Design the sheet for the stator core of an eight-pole servo motor. The core is 55 mm long and we build 3,000 motors a year, 330,000 sheets at 0.5 mm.

All sizes are about the motor's axis. Inside runs a magnet rotor 120 mm in diameter, with about 0.9 T in the gap. Outside is an aluminium frame with a 200 mm H7 bore and an 8 mm wall; the core must not turn in it at 55 N m with both at 100 °C. A 4 mm pin stands 1.8 mm into that bore and sets the core's angle.

There are twelve coils, one to a tooth, each needing about 23 mm of radial length. They are wound in place by a needle that needs a 4 mm passage into each slot.

A one-piece ring keeps the 1 mm air gap round when the frame squeezes it. M400-50A is stamped in a progressive die, the obvious choice at 330,000 sheets.

- The bore is 122 mm, which leaves the 1 mm gap.
- The outside is 200.3 mm, 0.3 over the frame's bore. Aluminium outgrows steel by 0.18 over 80 K, so the core is still gripped at 100 °C.
- Teeth are 17 mm wide. Each collects the flux of a whole tooth pitch at the bore, 31.9 mm, as what faces a slot's mouth also goes into the teeth beside it. So the tooth runs at up to 31.9 × 0.9 / 17 = 1.69 T. That is past the bend of M400-50A's curve and leaves little for the coils' own flux, so torque per ampere falls off toward the peak.
- Each tooth's flux splits two ways, so the yoke needs half a tooth's width, 8.5 mm. It has 9.1 at its thinnest.
- The straight part of the tooth, from 65 to 88 mm, gives the coil its 23 mm. The slot's mouth is 4.5 mm for the needle.
- The notch for the pin is 5 mm wide and lies behind a tooth, where 10 mm of yoke remains under it.

The model, in CadQuery:

```python
"""Stator lamination."""

from math import cos, radians, sin
import cadquery as cq

SLOTS = 12
SHEET_T = 0.5
STATOR_D, STATOR_BORE, TOOTH_W, SHOE_X, YOKE_X, SLOT_MOUTH = 200, 122, 17, 65, 88, 4.5
SHRINK_FIT = 0.3  # in the frame at 150 C; with both at 100 C, 0.06 or more is left and holds 500 N m
NOTCH_W = 5
NOTCH_H = 2


def polar(r, angle):
    return r * cos(radians(angle)), r * sin(radians(angle))


def slot_outline():
    """Corners (x, y, radius) of the slot between the tooth on +x and the next."""
    half = 180 / SLOTS
    c, s = polar(1, half)
    mouth = lambda r: (r * c + SLOT_MOUTH / 2 * s, r * s - SLOT_MOUTH / 2 * c)
    side = [(*mouth(STATOR_BORE / 2 - 2), 0.5), (*mouth((SHOE_X - SLOT_MOUTH / 2 * s) / c), 0.5), (SHOE_X, TOOTH_W / 2, 0.5), (YOKE_X, TOOTH_W / 2, 0.5)]
    c2, s2 = polar(1, 2 * half)
    return [*side, (YOKE_X, YOKE_X * s / c, 3), *[(x * c2 + y * s2, x * s2 - y * c2, r) for x, y, r in reversed(side)]]


corners = slot_outline()
slot = cq.Workplane("XY").polyline([p[:2] for p in corners]).close().extrude(SHEET_T)
for x, y, radius in corners:
    slot = slot.edges(cq.selectors.NearestToPointSelector((x, y, SHEET_T / 2))).fillet(radius)

notch = (
    cq.Workplane("XY", origin=(0, STATOR_D / 2, 0))
    .rect(NOTCH_W, 2 * NOTCH_H)
    .extrude(SHEET_T)
    .edges("|Z")
    .fillet(0.5)
)

lamination = (
    cq.Workplane("XY")
    .circle((STATOR_D + SHRINK_FIT) / 2)
    .circle(STATOR_BORE / 2)
    .extrude(SHEET_T)
    .cut(notch)
)
for i in range(SLOTS):
    lamination = lamination.cut(slot.rotate((0, 0, 0), (0, 0, 1), i * 360 / SLOTS))

result = lamination
```
